- Closes the wire room of a motor's right-angle connector and holds its threaded barrel.
- Datum: the upright swivel axis and the motor's pad; "rear" is toward the cable plug.
- Elbow below: level ledge 33 mm up, two M2.5 threads 10.5 mm to each side and 3.5 mm forward. From 7.5 mm forward its nose stands about 36.8 mm up. From the ledge its joint runs down, leaning 3 degrees, with a rubber gasket standing 0.4 mm proud. At 11.2 mm up, a 20-degree ramp 6 mm wide, 8 to 10.6 mm to the rear, can draw this part onto the gasket.
- Barrel: 21.04 mm, level, 25.5 mm up, inner end 16 mm to the rear. A 1 mm snap ring, 22 mm across, locks it 2.8 mm from that end.
- Contact carrier: a D-shaped key, 15.2 mm with a flat 6.7 mm from centre, on the right seen from the plug, sets its angle.
- 150 N downward, 23.5 mm behind the barrel's inner end.
- IP65. Height limit 40 mm above the pad; 20,000 a year.

Wires, barrel and contacts meet in a curved shell, which at this volume is a job for zinc die casting. One slide from the front forms the wire room, another from the rear the barrel's seat, which is then bored and grooved.

Between them stands a 2 mm bulkhead. The barrel stops against it, and its D-shaped window, 0.2 mm larger than the key, sets the contacts' angle. The seat is 21 mm across and 7.5 mm deep: the barrel presses in by 0.04 mm, and its walls take the roughly 3 Nm that 150 N makes at mid-seat. A groove of 22.7 mm lets the snap ring open behind its edge.

Two screws from above pull the hood onto the ledge, through recesses that leave about 3 mm of metal under the heads. They squeeze only the top of the gasket. A pocket in the foot therefore rides down the elbow's ramp and pulls the foot forward onto the rest.

The model, in CadQuery:

```python
"""Connector hood."""

import math
import cadquery as cq

SIDE = 58
SEAM = 0.3
DRAFT = 1
M25 = (2.5, 0.45, 2.9)
ROOT_R = 0.5
BASE = 28
UNDER = 11.3
BARREL_Z = 25.5
TOP = 39.5
LID_SCREW_X, LID_SCREW_Y, LID_BOSS_R, LID_SEAT, LID_RECESS_D, LID_RECESS_ANGLES = 10.5, -3.5, 3.4, 36.4, 5.4, (-45, 10)
NOSE_R, NOSE_Y, CREASE_R, TOP_EDGE, LOW_EDGE, KEEL = 10.7, -3, 2, 1.8, 3, 10.2
ELBOW_W = LID_SCREW_X + LID_BOSS_R
JOINT_Y, JOINT_R, JOINT_LEDGE, JOINT_STEP, JOINT_TOP, JOINT_GAP = 4.5, 7.5, 33, -7.2, 37, 0.1
JOINT_LEAN = 3  # the joint's upright run leans as far as the steel that shuts on it in the elbow's die needs
TAIL_Y, CHIN_Y, HOOD_END = 6, 14.2, 23.5
HOOD_ROWS = [(10, 13.8, 10.9, 36, 13.4, 9.7, 9.3), (14, 13.5, 8.8, 33.2, 13.8, 8.4, 8.6), (18, 13.1, 5.6, 29.8, 15.6, 6.2, 8.7),
             (21, 12.7, 2.8, 27.4, 19.4, 3.2, 9.8), (HOOD_END, 12.2, 0.5, 26, 24.8, 0.5, 13)]
NICK_L, NICK_W, NICK_H, NICK_R, NICK_ANGLE = 4.8, 1.4, 1, 7.5, 29
ROOM_FLOOR = 13.5
ROOM_NARROW = 6.9
ROOM_WIDE = 11
HOOK_Y, HOOK_L, HOOK_W, HOOK_H, HOOK_RAMP, HOOK_PLAY = 8, 2.6, 6, 1.4, 20, 0.2
BULKHEAD_Y, BULKHEAD_T, WINDOW_D, WINDOW_FLAT = 14, 2, 15.4, 6.8
BARREL_AT = BULKHEAD_Y + BULKHEAD_T
BARREL_D = 21
BARREL_SEAT_L = HOOD_END - BARREL_AT
BARREL_CLIP = (20.4, 1, 1.1)
BARREL_CLIP_AT = 2.8
HOOD_GROOVE_D = 22.7
SLOPE = math.tan(math.radians(DRAFT))


def polar(r, angle):
    return r * math.cos(math.radians(angle)), r * math.sin(math.radians(angle))


def shape(corners):
    """A polygon; a corner with a third number is rounded by that radius."""
    sketch = cq.Sketch().polygon([c[:2] for c in [*corners, corners[0]]])
    for x, y, *radius in corners:
        if radius:
            sketch = sketch.reset().vertices(cq.selectors.NearestToPointSelector((x, y, 0))).fillet(radius[0])
    return sketch.reset()


def both_sides(half):
    return [*half, *[(-x, *rest) for x, *rest in half[::-1]]]


LID_SCREWS = [(k * LID_SCREW_X, LID_SCREW_Y) for k in (1, -1)]
BARREL_PLANE = cq.Plane(origin=(0, BARREL_AT, BARREL_Z), xDir=(-1, 0, 0), normal=(0, 1, 0))


def connector_front():
    """The upright front of the connector: a round nose between two screw bosses, drafted both ways from the barrel's height."""
    plan = (
        cq.Sketch()
        .push([(0, LID_SCREW_Y + BASE / 2)]).rect(2 * ELBOW_W, BASE).reset()
        .push(LID_SCREWS).circle(LID_BOSS_R).reset()
        .push([(0, NOSE_Y)]).circle(NOSE_R).reset()
        .clean()
        .vertices("<Y").fillet(CREASE_R).reset()
    )
    upper, lower = [
        cq.Workplane(origin=(0, 0, BARREL_Z)).placeSketch(plan).extrude(height - BARREL_Z, taper=DRAFT)
        for height in (TOP, KEEL)
    ]
    front = upper.union(lower)
    front = front.faces(">Z").edges().fillet(TOP_EDGE)
    front = front.faces("<Z").edges().fillet(LOW_EDGE)
    behind = cq.Workplane("XZ", origin=(0, TAIL_Y, 0)).rect(2 * SIDE, 2 * SIDE).extrude(-SIDE)
    return front.cut(behind)


def hood_section(y, w, top_w, high, low, keel_w, keel):
    ends, middles = [], []
    for end, corner in ((high, (top_w, TOP)), (low, (keel_w, keel))):
        start, stop = cq.Vector(w, BARREL_Z), cq.Vector(w - abs(end - BARREL_Z) * SLOPE, end)
        middle = cq.Edge.makeTangentArc(stop, stop - start, cq.Vector(*corner)).positionAt(0.5)
        ends.append((stop.x, stop.y))
        middles.append((middle.x, middle.y))
    (high_x, high_z), (low_x, low_z) = ends
    (high_mx, high_mz), (low_mx, low_mz) = middles
    return (
        cq.Workplane("XZ", origin=(0, y, 0))
        .moveTo(-top_w, TOP)
        .lineTo(top_w, TOP)
        .threePointArc((high_mx, high_mz), (high_x, high_z))
        .lineTo(w, BARREL_Z)
        .lineTo(low_x, low_z)
        .threePointArc((low_mx, low_mz), (keel_w, keel))
        .lineTo(-keel_w, keel)
        .threePointArc((-low_mx, low_mz), (-low_x, low_z))
        .lineTo(-w, BARREL_Z)
        .lineTo(-high_x, high_z)
        .threePointArc((-high_mx, high_mz), (-top_w, TOP))
        .close()
        .val()
    )


def connector_tail():
    """The hood's flowing tail, from the front's square section to the round seat of the barrel."""
    run, rise = math.tan(math.radians(45 - DRAFT / 2)), 1 - math.sin(math.radians(DRAFT))
    first = (TAIL_Y, ELBOW_W, ELBOW_W - (TOP - BARREL_Z) * SLOPE - TOP_EDGE * run, TOP - TOP_EDGE * rise, KEEL + LOW_EDGE * rise,
             ELBOW_W - (BARREL_Z - KEEL) * SLOPE - LOW_EDGE * run, KEEL)
    return cq.Workplane(obj=cq.Solid.makeLoft([hood_section(*row) for row in (first, *HOOD_ROWS)]))


def under_joint(dy=0.0):
    """All that lies in front of and below the stepped joint between elbow and hood, shifted by dy."""
    corners = [(JOINT_Y + JOINT_LEDGE * math.tan(math.radians(JOINT_LEAN)), 0), (JOINT_Y, JOINT_LEDGE, JOINT_R), (JOINT_STEP, JOINT_LEDGE + (JOINT_Y - JOINT_STEP) * SLOPE),
               (JOINT_STEP - 0.2, JOINT_TOP), (-SIDE, JOINT_TOP + (SIDE + JOINT_STEP) * SLOPE), (-SIDE, 0)]
    region = shape([(y - 0.3 + dy, z, *r) for y, z, *r in corners])
    return cq.Workplane("YZ").placeSketch(region).extrude(SIDE, both=True)


def hook(play=0.0):
    """A ramp on the elbow's collar, under the hood: as the screws pull the hood down, it draws the hood's foot onto the gasket."""
    foot, height = UNDER - JOINT_GAP, HOOK_H + play / 2
    back = HOOK_Y + HOOK_L + play
    front = HOOK_Y + height * math.tan(math.radians(HOOK_RAMP))
    less = 3 * height * SLOPE
    return (
        cq.Workplane(origin=(0, 0, foot))
        .moveTo(0, (HOOK_Y + back) / 2)
        .rect(HOOK_W + 2 * play, back - HOOK_Y)
        .workplane(offset=height)
        .moveTo(0, (front + back - less) / 2)
        .rect(HOOK_W + 2 * (play - less), back - less - front)
        .loft(ruled=True)
    )


def window():
    """The D-shaped window in the hood's bulkhead, which clocks the insert."""
    return (
        cq.Sketch()
        .circle(WINDOW_D / 2)
        .push([(WINDOW_FLAT + WINDOW_D / 2, 0)])
        .rect(WINDOW_D, 2 * WINDOW_D, mode="s")
        .reset()
    )


def hood_room():
    """The wire room of the hood, cored from the front."""
    half = [(ROOM_WIDE - 0.4, ROOM_FLOOR + 0.3, 2), (ROOM_WIDE - 0.4, 27.3, 2), (ROOM_NARROW - 0.2, 30.8, 2), (ROOM_NARROW - 0.2, JOINT_TOP - 0.6, 1)]
    return (
        cq.Workplane("XZ", origin=(0, BULKHEAD_Y, 0))
        .placeSketch(shape(both_sides(half)))
        .extrude(BULKHEAD_Y - JOINT_STEP + 2, taper=-DRAFT)
        .faces(">Y")
        .edges()
        .fillet(ROOT_R)
    )


def screw_recess():
    """A rounded wedge that opens outward round a screw of the hood."""
    middle, half = sum(LID_RECESS_ANGLES) / 2, (LID_RECESS_ANGLES[1] - LID_RECESS_ANGLES[0]) / 2
    tip = cq.Vector(LID_SCREW_X, LID_SCREW_Y) - cq.Vector(*polar(LID_RECESS_D / 2 / math.sin(math.radians(half)), middle))
    ends = [tip + cq.Vector(*polar(BASE / 2, a)) for a in LID_RECESS_ANGLES]
    wedge = shape([(tip.x, tip.y, LID_RECESS_D / 2), *[(p.x, p.y) for p in ends]])
    return cq.Workplane(origin=(0, 0, LID_SEAT)).placeSketch(wedge).extrude(TOP - LID_SEAT + 1, taper=-2 * DRAFT)


def hood_body():
    body = connector_front().cut(under_joint(JOINT_GAP)).union(connector_tail())
    chin = (
        cq.Workplane("YZ")
        .polyline([(0, 0), (CHIN_Y + 1, 0), (CHIN_Y, UNDER), (0, UNDER)])
        .close()
        .extrude(SIDE, both=True)
    )
    body = body.cut(chin).cut(hood_room()).cut(hook(HOOK_PLAY))
    body = body.cut(cq.Workplane(BARREL_PLANE).placeSketch(window()).extrude(-BULKHEAD_T))

    recess = screw_recess()
    body = body.cut(recess).cut(recess.mirror("YZ"))
    depth = LID_SEAT - JOINT_LEDGE + 1
    for x, y in LID_SCREWS:
        hole = cq.Solid.makeCone(M25[2] / 2 - 0.1, M25[2] / 2 + 0.1, depth, cq.Vector(x, y, LID_SEAT - depth), cq.Vector(0, 0, 1))
        body = body.cut(cq.Workplane(obj=hole))

    nick = (
        cq.Workplane(origin=(NICK_R, NOSE_Y, TOP))
        .placeSketch(cq.Sketch().rect(NICK_W, NICK_L).vertices().fillet(0.4).reset())
        .extrude(-NICK_H, taper=3 * DRAFT)
    )
    for angle in (-90 - NICK_ANGLE, -90 + NICK_ANGLE):
        body = body.cut(nick.rotate((0, NOSE_Y, 0), (0, NOSE_Y, 1), angle))
    return body


r = BARREL_D / 2
barrel_seat = (
    cq.Workplane("XY", origin=(0, BARREL_AT, BARREL_Z))
    .polyline([
        (0, 0),
        (r, 0),
        (r, BARREL_CLIP_AT),
        (HOOD_GROOVE_D / 2, BARREL_CLIP_AT),
        (HOOD_GROOVE_D / 2, BARREL_CLIP_AT + BARREL_CLIP[2]),
        (r, BARREL_CLIP_AT + BARREL_CLIP[2]),
        (r, BARREL_SEAT_L - SEAM),
        (r + SEAM, BARREL_SEAT_L),
        (0, BARREL_SEAT_L),
    ])
    .close()
    .revolve(360, (0, 0, 0), (0, 1, 0))
)

result = hood_body().cut(barrel_seat)
```
